Inside the track idler of a crawler vehicle, this part keeps the inner rings of two taper roller bearings apart on a fixed 30 mm axle. Between two yoke arms 110 mm apart, the axle nuts clamp from each side an 18 mm spacer, a 16 mm inner ring and a nominally 1 mm shim (42 mm outside) against it, with about 20 kN. The wheel turns around it with a 50 mm bore, the shims are picked at assembly to set an end play of 0.01 to 0.06 mm, the space is greased, and 50 are needed a year.

The stack leaves 110 - 2 × (18 + 16 + 1) = 40 mm, so that is the length. Because the shims are picked to suit each wheel and its sleeve, the length need not be held to hundredths. The end faces must be square, though, or the clamped rings would tilt.

I turn it from C45 bar and zinc it. The bore is 30.2 mm, which slides over the axle. The outside is 36 mm: it lies within the shim's 42 mm and leaves 7 mm all round to the turning wheel.

The ring's area is 302 mm², so 20 kN of clamping gives 66 MPa. C45 bears that easily, but the sleeve shortens by 66 / 210,000 × 40 = 0.013 mm, and this comes off the end play. At the low limit of 0.01 mm it would leave none, so the shims are picked for 0.013 mm more, and the play is checked with the nuts tight. The sleeve has no steps or grooves, so it is turned and cut off in the lathe, then turned round and faced, because the parting tool does not leave its end square enough for the rings.

The model, in CadQuery:

```python
"""Idler sleeve."""

import cadquery as cq

BEARING_BORE = 30
CONE_W = 16
SHIM_T = 1
SPACER_L = 18
SHOULDER_D = 36
YOKE_HALF = 55

# with the shims, it holds the cones apart against the nuts
result = (
    cq.Workplane("XY")
    .circle(SHOULDER_D / 2)
    .circle((BEARING_BORE + 0.2) / 2)
    .extrude(2 * (YOKE_HALF - SPACER_L - CONE_W - SHIM_T))
)
```
